A drive carrier slides into a server bay with a little play at each side. We need a spring that takes up this play and also leads static charge from the drive's side to the bay's steel wall. Two go in each carrier, so 400,000 a year.

It is fixed inside a steel rail. Take the rail's inner face as zero: the drive's side will be 0.7 mm inward, the bay's wall 1.5 mm outward. Fixings must stay within 0.55 mm of the face.

The rail offers 16 pegs, 1.2 mm in diameter and 0.7 mm high, to be staked over: eight pairs at 3.7 mm pitch, the two rows 12 mm apart. From a line 2 mm before the first pair, a window in the rail runs from 17.5 to 55 mm, 8.6 mm high and centred between the rows. The drive may slide in from the pegs' end. The air is dry and indoor; expect 500 insertions.

One strip has to touch two faces on opposite sides of the rail, so it works as a rocker through the window. It is stamped from 0.2 mm stainless 301, which is springy, conducts and needs no plating.

A flat pad, 30 × 14.6 mm, has sixteen 1.4 mm holes for the pegs. From it a tongue 7.4 mm wide runs along the window with 0.6 mm free at each edge. At 38 mm it bends 34° inward, so that its tip stands nearly 7 mm off the rail. The drive pushes the tip back, and the bend, now a knee, moves out through the window onto the bay's wall.

Two slits carry the tongue's root back to 18 mm, just inside the window's end. That gives it 20 mm to bend over before the knee; from the pad's edge it would have only 8. The last 1.2 mm turns back to 8° from the rail, so that the drive slides over it. Pressed flat, the strip ends about 3 mm short of the window's end. The contact force is to be tested.

CAD program (OpenSCAD, mm):

```openscad
// Side leaf. Its pad lies on z = 0 and starts at x = 0; the tip stands free until a drive presses it back.

$fn = 96;

LEAF_T = 0.2;
LEAF_W = 7.4;
LEAF_SLIT = 0.6;
PAD_L = 30;
PAD_H = 14.6;
PAD_R = 0.6;
LEAF_ROOT = 18;
LEAF = [[38.3, 34, 2], [10.6, -26, 1.5], [1.2, 0, 0]]; // straight, turn, inner radius
PEG_HOLE_D = 1.4;
PEGS = [for (i = [0:7], side = [-1, 1]) [2 + 3.7 * i, side * 6]];

REACH = 60; // beyond the leaf's tip, in length and in height
BEND_STEPS = 16;
eps = 0.01;

function left_of(heading) = [-sin(heading), cos(heading)];

// One side of a bent strip, inset to the left of its right-hand side, seen along its heading.
function strip_side(legs, thickness, inset, heading = 0, start = [0, 0], i = 0) =
    i == len(legs) ? [start + inset * left_of(heading)] :
    let (
        turn = legs[i][1],
        side_radius = turn > 0 ? legs[i][2] + thickness : -legs[i][2],
        bend = start + legs[i][0] * [cos(heading), sin(heading)],
        centre = bend + side_radius * left_of(heading),
        arc = turn == 0 ? [] : [
            for (k = [0:BEND_STEPS])
                centre - (side_radius - inset) * left_of(heading + turn * k / BEND_STEPS)
        ]
    )
    concat(arc, strip_side(legs, thickness, inset, heading + turn,
                           centre - side_radius * left_of(heading + turn), i + 1));

// The section of a bent strip, from its lower corner at the origin; the last leg ends straight.
module folded(legs, thickness) {
    lower = strip_side(legs, thickness, 0);
    upper = strip_side(legs, thickness, thickness);
    polygon(concat(
        [[0, 0]],
        lower,
        [for (i = [len(upper) - 1:-1:0]) upper[i]],
        [[0, thickness]]
    ));
}

module slits() {
    for (side = [-1, 1])
        translate([LEAF_ROOT, side * (LEAF_W + LEAF_SLIT) / 2])
            hull()
                for (x = [LEAF_SLIT / 2, PAD_L - LEAF_SLIT / 2])
                    translate([x, 0]) circle(d = LEAF_SLIT);
}

module peg_holes() {
    for (p = PEGS)
        translate(p) circle(d = PEG_HOLE_D);
}

module pad() {
    difference() {
        offset(r = PAD_R) offset(delta = -PAD_R)
            translate([0, -PAD_H / 2]) square([PAD_L, PAD_H]);
        slits();
        peg_holes();
    }
}

// The outline of pad and leaf from above, cut out of the bent sheet.
intersection() {
    rotate([90, 0, 0])
        linear_extrude(height = PAD_H + 2 * eps, center = true)
            folded(LEAF, LEAF_T);
    translate([0, 0, -eps])
        linear_extrude(height = REACH)
            union() {
                pad();
                translate([0, -LEAF_W / 2]) square([REACH, LEAF_W]);
            }
}
```
